A camera mount pans round this fixed spindle, which stands on the tripod foot. Heights count from the foot's seat: the seat is a pocket 14.06 mm across and 1.1 mm deep, with a flat 5.53 mm from the axis and an M3 screw coming up through its middle. Two 10 × 19 × 5 ball bearings lie at 1.6 to 6.6 mm and 11.6 to 16.6 mm with a loose spacer between their inner rings, whose shoulders are 12.9 mm across. Above them a worm wheel with an 8.04 mm bore turns on the spindle when its friction clutch slips. The clutch's plate, from 19.7 mm, and an index plate, from 21.7 mm, have 8.2 mm holes with a flat 3.3 mm from the axis and mustn't turn; a 2 mm thick M8 × 0.75 nut at 22.3 mm holds 380 N of spring force. The tipping moment is 2 N m, the slip torque 0.45 N m.

Everything here is concentric, so the spindle is turned from stainless steel 303 in two chuckings, and both flats are milled in one set-up. That keeps the foot and the index plate in line.

The 14 mm head fits the foot's pocket. A 12.6 mm collar above it carries the lower bearing by its inner ring only. The 10 mm journal is held to js6 and stops at 15.9 mm, 0.7 mm below the upper bearing's top. The wheel's hub therefore presses on the ring and not on the step, and the nut clamps the whole stack.

At the lower bearing the section is 10 mm with a 3 mm thread inside: 2 N m / 97 mm³ = 21 MPa. The 8 mm top has a flat 3.2 mm from the axis. It starts at 18.3 mm, 1.4 mm below the clutch plate, so the plate can follow the lining down as it wears.

CAD program (CadQuery, mm):

```python
"""Pan spindle. Its top has a flat for clutch plate and index plate, and an M8 x 0.75 thread for the nut. z = 0 lies 26.6 mm above the foot's seat."""

import cadquery as cq

BEARING_W = 5
PAN_BORE = 10
PAN_BEARING_Z = (-25, -15)
PAN_SHOULDER = PAN_BEARING_Z[1] + BEARING_W
LINING_T = 0.5
CLUTCH_TRAVEL = 1.4
PAN_NUT_D = 8
PAN_NUT_Z = -4.3
PAN_PLATE_T = 1.21
PAN_DISC_H = 0.75
INDEX_T = 0.61
PAN_CLUTCH_Z = PAN_NUT_Z - INDEX_T - PAN_DISC_H - PAN_PLATE_T - LINING_T
SPINDLE_TOP, SPINDLE_STEP, SPINDLE_END, SPINDLE_EDGE = -2.1, PAN_SHOULDER - 0.7, -26.6, 0.3
COLLAR_D, SPINDLE_HEAD_D, SPINDLE_HEAD_T = 12.6, 14, 1.2
PAN_FLAT = 3.2
FOOT_FLAT = 5.5
TAP_DRILL = {2: 1.6, 2.5: 2.05, 3: 2.5}
TAP_DEPTH = {2: (4.5, 6), 2.5: (7.2, 9), 3: (9, None)}  # depths of thread and drill; the M3 hole here is drilled right through


def tapped(at, d, thread, drill):
    """A tapped hole: the thread at its major diameter, and the tap drill beyond it."""
    return (
        cq.Workplane("XY", origin=at)
        .circle(d / 2).extrude(thread)
        .union(cq.Workplane("XY", origin=at).circle(TAP_DRILL[d] / 2).extrude(drill))
    )


PAN_FLAT_Z = PAN_CLUTCH_Z + LINING_T - CLUTCH_TRAVEL

r, top, bearing = PAN_BORE / 2, PAN_NUT_D / 2, PAN_BEARING_Z[0]
spindle = (
    cq.Workplane("XZ")
    .polyline([
        (0, SPINDLE_END), (SPINDLE_HEAD_D / 2 - SPINDLE_EDGE, SPINDLE_END), (SPINDLE_HEAD_D / 2, SPINDLE_END + SPINDLE_EDGE), (SPINDLE_HEAD_D / 2, SPINDLE_END + SPINDLE_HEAD_T),
        (COLLAR_D / 2, SPINDLE_END + SPINDLE_HEAD_T), (COLLAR_D / 2, bearing), (r, bearing), (r, SPINDLE_STEP - SPINDLE_EDGE), (r - SPINDLE_EDGE, SPINDLE_STEP),
        (top, SPINDLE_STEP), (top, SPINDLE_TOP - SPINDLE_EDGE), (top - SPINDLE_EDGE, SPINDLE_TOP), (0, SPINDLE_TOP),
    ])
    .close()
    .revolve(360, (0, 0, 0), (0, 1, 0))
)
for flat, z0, z1 in ((PAN_FLAT, PAN_FLAT_Z, SPINDLE_TOP), (FOOT_FLAT, SPINDLE_END, bearing)):
    spindle = spindle.cut(
        cq.Workplane("XY", origin=(flat, 0, z0)).box(5, SPINDLE_HEAD_D, z1 - z0, centered=(False, True, False))
    )
spindle = spindle.cut(tapped((0, 0, SPINDLE_END), 3, TAP_DEPTH[3][0], SPINDLE_TOP - SPINDLE_END + 1))

result = spindle
```
